At the nose of a small quadcopter, a cover has to hold the buyer's camera at any tilt from 0 to 30 degrees up and take the knocks. The camera is 20 mm wide with an M2 screw in each side, and is either 19.5 mm high with the screws 4 mm above its middle and its back 7 mm behind them, or 23.3 mm high with 8 and 6 mm. From the craft's centre at the top of the propeller guard, x aft, the guard offers M2 holes at (-56.8, ±9.75) and a hollow 1.5 mm deep from x = -47 to -32, the frame's top lies at z = 12.5 with an M2 thread at x = -25, and the battery needs all room aft of x = -18; knocks of 30 N come from the front or the side at z = 23.5, on 1,500 craft a year.

A knock should bend this cover, not break it, so it is moulded in TPU. It stands on both neighbours: a 2.8 mm foot on the guard and a 1.2 mm tab on the frame's nose.

The cheeks are 20.2 mm apart at the rear holes, so the side screws can pinch a 20 mm camera at any tilt. They are about 1.7 mm thick and thin to 0.9 mm at the mouth. Each has two holes, because the cameras hang differently. The tall one uses the rear hole, at x = -38, z = 19.4. Its lower back corner swings on a radius of √(19.65² + 6²) = 20.5 mm, down to z = -1.15, which the guard's hollow just clears. Held level, this camera sets the roof's height by its upper back edge. Under a roof 3.5 mm lower from x = -27 forward, a square edge would press 0.5 mm into the cover, and 1.4 mm at its two ends, where the room's corners have a radius of 2.5 mm. Here the edge stays 2.2 mm clear of the roof, and the ends need 2.0 mm. The other uses the hole at x = -42.9, z = 17.8.

A slide from the front forms the room, and one from each side forms a cheek with its holes. The cheeks' inner faces run along the front slide's pull for 26 mm, and parallel ones would drag on it, so each opens by 0.5 degrees toward the mouth. That leaves 20.1 mm at the tall camera's back and 20.3 mm at the front holes. Short slots in the foot let its screws slide in under the cheeks. Two ears stand on the roof. Solid, they would be about 8 mm thick on a 1.7 mm wall, and would sink and cool slowly. So each is hollowed from above, through its sloping back, down to the roof. Its walls are about 2 mm thick there and thin out upward.

The model, in CadQuery:

```python
"""Camera hood. z = 0 lies 20.5 mm below the top of the guard."""

import math

import cadquery as cq

POST_R = 25
M2_LOOSE = 2.4
M2_HEAD_D = 3.8
POSTS = [(-POST_R, 0), (0, POST_R), (POST_R, 0), (0, -POST_R)]
RING_Z = 12.5
RING_H = 8
POLISHED_DRAFT = 0.6
GUARD_TOP = RING_Z + RING_H
SOCKET_H = 1
HOOD_SCREW_X, HOOD_SCREW_Y = -56.8, 9.75
HOOD_SCREWS = [(HOOD_SCREW_X, -HOOD_SCREW_Y), (HOOD_SCREW_X, HOOD_SCREW_Y)]
STANDOFF_L = 11
STANDOFF_Z = GUARD_TOP - SOCKET_H
PLATE_Z, PLATE_T = STANDOFF_Z + STANDOFF_L, 2.5
PLATE_TOP = PLATE_Z + PLATE_T
HOOD_W, HOOD_WALL, HOOD_EDGE_R, HOOD_INSIDE_R = 23.6, 1.7, 5.5, 2.5
HOOD_BLEND_X0, HOOD_BLEND_X1 = -54.2, -50.2  # where the cheeks grow out of the foot
HOOD_LIP_T, HOOD_LIP_X0, HOOD_LIP_X1 = 0.9, -49.5, -54.5  # the walls thin out toward the mouth
HOOD_BACK = [(-19.5, 29), (-22.2, 34.2), (-26.9, 43.8), (-32, 48.5), (-41.5, 53.3), (-49, 56), (-62, 59.1)]  # clears the upper back edge of a tall camera
ROOM_SPREAD = 0.0088  # draft for the front slide: 0.5 degrees on each side, as a slope
CAMERA_HOLES, CAMERA_SPOT_D, CAMERA_SPOT_H = [(-38, 39.9), (-42.9, 38.3)], 4.6, 0.6
HOOD_FOOT_T, HOOD_FOOT_X0, HOOD_FOOT_X1, HOOD_SLOT_L, NOSE_TAB_T, NOSE_TAB_X = 2.8, -59.3, -52, 1, 1.2, -28.4
EAR_ROWS = [(42.5, -35.6, 7.2, 5, 4.2), (47, -36.2, 7.3, 5.1, 4.4), (51, -37, 7.2, 4.2, 3.8), (54.5, -37.6, 7.2, 2.7, 2.4), (57.2, -38.2, 7.2, 1, 0.9)]  # z, x, y, half length, half width
EAR_HOLLOW_X, EAR_HOLLOW_R0, EAR_HOLLOW_R1, EAR_HOLLOW_H = -35.9, 1.8, 2, 17  # radii at the bottom and the top


def both_sides(corners):
    """The left half of an outline, and its mirror image back to the start."""
    return corners + [(x, -y) for x, y in reversed(corners)]


def hood_body(inset, radius, spread=0):
    """The hood's rounded back and roof, so much under its skin. With a spread, the sides open toward the mouth and keep their width at the rear camera holes."""
    skin = cq.Edge.makeSpline([cq.Vector(x, z, 0) for x, z in HOOD_BACK])
    back = []
    for k in range(13):
        p, t = skin.positionAt(k / 12), skin.tangentAt(k / 12)
        back.append((p.x - inset * t.y, p.y + inset * t.x))
    body = (
        cq.Workplane("XZ")
        .moveTo(*back[0])
        .spline(back[1:], includeCurrent=True)
        .lineTo(back[-1][0], RING_Z - inset)
        .lineTo(back[0][0], RING_Z - inset)
        .close()
        .extrude(HOOD_W / 2 - inset + 50 * spread, both=True)
    )
    if spread:
        sides = [(x, inset - HOOD_W / 2 - spread * (CAMERA_HOLES[0][0] - x)) for x in (-70, -10)]
        body = body.intersect(cq.Workplane("XY").polyline(both_sides(sides)).close().extrude(70))
    return body.edges("%BSPLINE").fillet(radius)


def hood_room():
    """The room for the camera, which widens toward the mouth."""
    inner, lip = HOOD_W / 2 - HOOD_WALL, HOOD_W / 2 - HOOD_LIP_T
    mouth = both_sides([(HOOD_LIP_X0, 0.2 - inner), (HOOD_LIP_X1, -lip - 0.1), (HOOD_FOOT_X0, -lip - 0.1)])
    return (
        cq.Workplane("XY", origin=(0, 0, GUARD_TOP + HOOD_FOOT_T))
        .polyline(mouth)
        .close()
        .extrude(40)
        .intersect(hood_body(HOOD_LIP_T, HOOD_EDGE_R - HOOD_LIP_T))
        .union(hood_body(HOOD_WALL, HOOD_INSIDE_R, ROOM_SPREAD))
    )


def hood_well():
    """The way down to the screw in the plate's nose."""
    width = M2_HEAD_D + 0.7
    return (
        cq.Workplane("XY", origin=(POSTS[0][0] + 3, 0, PLATE_TOP + NOSE_TAB_T))
        .slot2D(6 + width, width)
        .extrude(12, taper=-POLISHED_DRAFT)
    )


def hood_ear():
    rows = [
        cq.Wire.makeEllipse(half_l, half_w, cq.Vector(x, y, z), cq.Vector(0, 0, 1), cq.Vector(1, 0, 0))
        for z, x, y, half_l, half_w in EAR_ROWS
    ]
    ear = cq.Workplane(obj=cq.Solid.makeLoft(rows))
    # The ear's flat, dented front
    front = cq.Plane(origin=(-40.2, EAR_ROWS[0][2], 50.5), xDir=(0, 1, 0), normal=(1, 0, -0.16))
    ear = ear.intersect(cq.Workplane(front).rect(60, 60).extrude(60))
    ear = ear.cut(cq.Workplane(front).polyline([(-1.3, 2.4), (1.3, 2.4), (0, 5)]).close().extrude(0.5, taper=20))
    # Hollow from above, right through the ear; the hood's roof becomes its floor
    hollow = cq.Solid.makeCone(
        EAR_HOLLOW_R0,
        EAR_HOLLOW_R1,
        EAR_HOLLOW_H,
        cq.Vector(EAR_HOLLOW_X, EAR_ROWS[0][2], EAR_ROWS[-1][0] + 1 - EAR_HOLLOW_H),
        cq.Vector(0, 0, 1),
    )
    return ear.cut(cq.Workplane(obj=hollow))


def make_camera_hood():
    foot_top, inner = GUARD_TOP + HOOD_FOOT_T, HOOD_W / 2 - HOOD_WALL
    ear = hood_ear()
    hood = hood_body(0, HOOD_EDGE_R).union(ear).union(ear.mirror("XZ")).cut(hood_room())

    # Outline of the cheeks
    cheeks = (
        cq.Workplane("XZ")
        .moveTo(-31, PLATE_TOP)
        .lineTo(-20, PLATE_TOP)
        .lineTo(-20, 60.5)
        .lineTo(-43, 60.5)
        .lineTo(-48, 56.1)
        .lineTo(-54.4, 52.7)
        .spline([(-53.9, 44.4), (-54.8, 36.3), (-56.2, 31.6), (-57.9, 29.3)], includeCurrent=True)
        .lineTo(-56.7, 26.2)
        .lineTo(-54.6, 25.5)
        .lineTo(-54.6, GUARD_TOP + 1.4)
        .spline([(-50, 21.5), (-47, 22.5), (-43.8, 26.5), (-40.5, 30.4), (-36, 31.7), (-31, PLATE_TOP)], includeCurrent=True)
        .close()
        .extrude(HOOD_W, both=True)
    )
    hood = hood.intersect(cheeks)

    # Foot on the guard, blended into the cheeks
    foot = (
        cq.Workplane("XY", origin=((HOOD_FOOT_X0 + HOOD_FOOT_X1) / 2, 0, GUARD_TOP))
        .rect(HOOD_FOOT_X1 - HOOD_FOOT_X0, HOOD_W + 0.6)
        .extrude(HOOD_FOOT_T)
        .edges("|Z")
        .fillet(1.5)
        .cut(cq.Workplane("XY", origin=(HOOD_FOOT_X0 - 59.2, 0, GUARD_TOP)).circle(60).extrude(HOOD_FOOT_T))
    )
    blend_r = 3.8
    blend = (
        cq.Workplane("YZ", origin=(HOOD_BLEND_X0, 0, 0))
        .moveTo(inner + 1.2, foot_top - 1.7)
        .lineTo(inner + 1.2, foot_top + 4)
        .lineTo(inner + 0.6, foot_top + 4)
        .lineTo(inner + 0.6, foot_top - 0.1 + blend_r)
        .tangentArcPoint((inner + 0.6 - blend_r, foot_top - 0.1), relative=False)
        .lineTo(inner - 4, foot_top - 0.1)
        .lineTo(inner - 4, foot_top - 1.7)
        .close()
        .extrude(HOOD_BLEND_X1 - HOOD_BLEND_X0)
    )
    hood = hood.union(foot).union(blend).union(blend.mirror("XZ"))

    # Tab on the plate's nose, with a well for its screw
    tab = (
        cq.Workplane("XY", origin=((NOSE_TAB_X - 23) / 2, 0, PLATE_TOP))
        .rect(-NOSE_TAB_X - 23, 2 * (inner - 2.5))
        .extrude(NOSE_TAB_T)
    )
    screw_hole = cq.Workplane("XY", origin=(*POSTS[0], PLATE_TOP)).circle(M2_LOOSE / 2).extrude(NOSE_TAB_T)
    hood = hood.union(tab).cut(hood_well()).cut(screw_hole)

    # Short slots let the foot screws slide in under the cheeks
    slots = (
        cq.Workplane("XY", origin=(0, 0, GUARD_TOP))
        .pushPoints([(x, y - math.copysign(HOOD_SLOT_L / 2, y)) for x, y in HOOD_SCREWS])
        .slot2D(HOOD_SLOT_L + M2_LOOSE, M2_LOOSE, 90)
        .extrude(HOOD_FOOT_T)
    )
    hood = hood.cut(slots)

    # Camera screw holes
    return (
        hood.copyWorkplane(cq.Workplane("XZ", origin=(0, -HOOD_W / 2, 0)))
        .pushPoints(CAMERA_HOLES)
        .cboreHole(M2_LOOSE, CAMERA_SPOT_D, CAMERA_SPOT_H, HOOD_WALL + 1)
        .copyWorkplane(cq.Workplane("ZX", origin=(0, HOOD_W / 2, 0)))
        .pushPoints([(z, x) for x, z in CAMERA_HOLES])
        .cboreHole(M2_LOOSE, CAMERA_SPOT_D, CAMERA_SPOT_H, HOOD_WALL + 1)
    )


result = make_camera_hood()
```
